- Roof of a small quadcopter and bed for its battery. Datum: a point on the centre line, nose toward −y, x sideways.
- Below, M3 standoffs at x ±9.7, y −14.5 and y 67.5.
- At the nose, M3 screws at x ±12.2, y −141 and y −111 pass through it from a camera mount above into two upright cheeks, 5 mm thick at the screws.
- A battery connector comes up through it at y 57: 15.4 x 8.2 mm, both corners of its +x end cut off by 2.6 mm at 45°, with M2.5 screws at x ±10.1.
- The 0.9 kg battery is strapped on between mount and connector and must lie flat. At full thrust it presses with 60 N, spread over 150 mm.
- Propellers sweep past at this height, so stay within 25 mm of the centre line.
- Outdoor use, as light as possible, 1,000 a year.

The battery load and the mass decide this plate. I rout it from 2.5 mm 7075-T6 and pocket it 1.5 mm deep from below, which leaves a flat 1 mm skin on top and rims about 2.3 mm wide.

The longest span is 96.5 mm, from y −111 to −14.5. At 60/150 = 0.4 N/mm the moment is 0.4 x 96.5²/8 = 466 N·mm. Over the pocketed section's 6.9 mm³ that is about 67 MPa, far below yield.

The plate is 26 mm wide there and narrows to 20 mm behind the middle standoffs, where a long slot takes out more metal. It widens again at the nose and tail to surround the screws. The four standoff holes are countersunk so that their heads lie flush. The nose holes stay plain, as the mount covers them. The connector's opening has 0.15 mm of play all round.

The model, in CadQuery:

```python
"""Top plate."""

import cadquery as cq

PLATE_T = 2.5
M25_HOLE = 2.7
M3_HOLE = 3.2
SKIN, POCKET_R = 1, 2.2
CORNER_R = 1.2  # corners of the outline and the openings that have no radius of their own
CSK_D = 6.4


def pair(*points):
    return [(s * x, y) for x, y in points for s in (1, -1)]


MID_POST, TAIL_POST = (9.7, -14.5), (9.7, 67.5)
CHEEK_X = 12.2
NOSE_SCREW_Y = -141
CHEEK_SCREW_Y = -111
MOUNT_SCREWS = pair((CHEEK_X, NOSE_SCREW_Y), (CHEEK_X, CHEEK_SCREW_Y))
XT60_Y = 57
XT60_SCREW_X = 10.1
XT60_SIZE = (15.4, 8.2)


def outline(points, radius=0.0):
    """A closed outline through points (x, y) or (x, y, corner radius)."""
    corners = [(cq.Vector(x, y), own[0] if own else radius) for x, y, *own in points]
    sketch = cq.Sketch().polygon([p for p, _ in corners + corners[:1]])
    for r in sorted({r for _, r in corners if r}):
        places = [p for p, own in corners if own == r]
        sketch = (
            sketch.vertices()
            .filter(lambda v: any((v.Center() - p).Length < 1e-6 for p in places))
            .fillet(r)
            .reset()
        )
    return sketch


def symmetric(half):
    """The points of one half, and their mirror images about the y axis."""
    return half + [(-x, *rest) for x, *rest in reversed(half) if x]


def xt60_outline(more, radius):
    """The XT60's keyed outline: one end is bevelled."""
    x, y = XT60_SIZE[0] / 2 + more, XT60_SIZE[1] / 2 + more
    return outline([(-x, -y), (x - 2.6, -y), (x, 2.6 - y), (x, y - 2.6), (x - 2.6, y), (-x, y)], radius)


def bay(half, front, rear):
    return outline(symmetric([(half, front), (half, rear)]), POCKET_R)


def top_pockets():
    """Under the plate"""
    return [bay(8.5, -134.5, -105), bay(10.8, -103, -62.5), bay(10.8, -60.5, -19.5), bay(7.8, -9.5, 1), bay(7.8, 37.5, 50)]


edge = [(5.7, -137), (9.5, -144.5), (16.3, -144.5, 2.5), (16, -117, 6), (17.6, -111, 4), (17.2, -105, 3), (13.1, -100.5, 3),
        (13.1, -20, 2), (15.1, -16.3, 2), (15.1, -11, 2), (10.2, -6.3, 2), (10, 40.3, 3), (14.8, 52, 3), (13.6, 70.8, 2),
        (9, 73), (6, 68.6)]
opening = outline(symmetric([(0, 3.3), (5.8, 8.5), (5, 30.2), (0, 35)]), CORNER_R)

plate = (
    cq.Workplane("XY")
    .placeSketch(outline(symmetric(edge), CORNER_R))
    .extrude(PLATE_T)
    .cut(cq.Workplane("XY").placeSketch(opening).extrude(PLATE_T))
    .cut(cq.Workplane("XY", origin=(0, XT60_Y, 0)).placeSketch(xt60_outline(0.15, CORNER_R)).extrude(PLATE_T))
    .cut(cq.Workplane("XY").placeSketch(*top_pockets()).extrude(PLATE_T - SKIN))
)
plate = (
    plate.copyWorkplane(cq.Workplane("XY", origin=(0, 0, PLATE_T)))
    .pushPoints(pair(MID_POST, TAIL_POST))
    .cskHole(M3_HOLE, CSK_D, 90)
    .pushPoints(MOUNT_SCREWS)
    .hole(M3_HOLE)
    .pushPoints(pair((XT60_SCREW_X, XT60_Y)))
    .hole(M25_HOLE)
)

result = plate
```
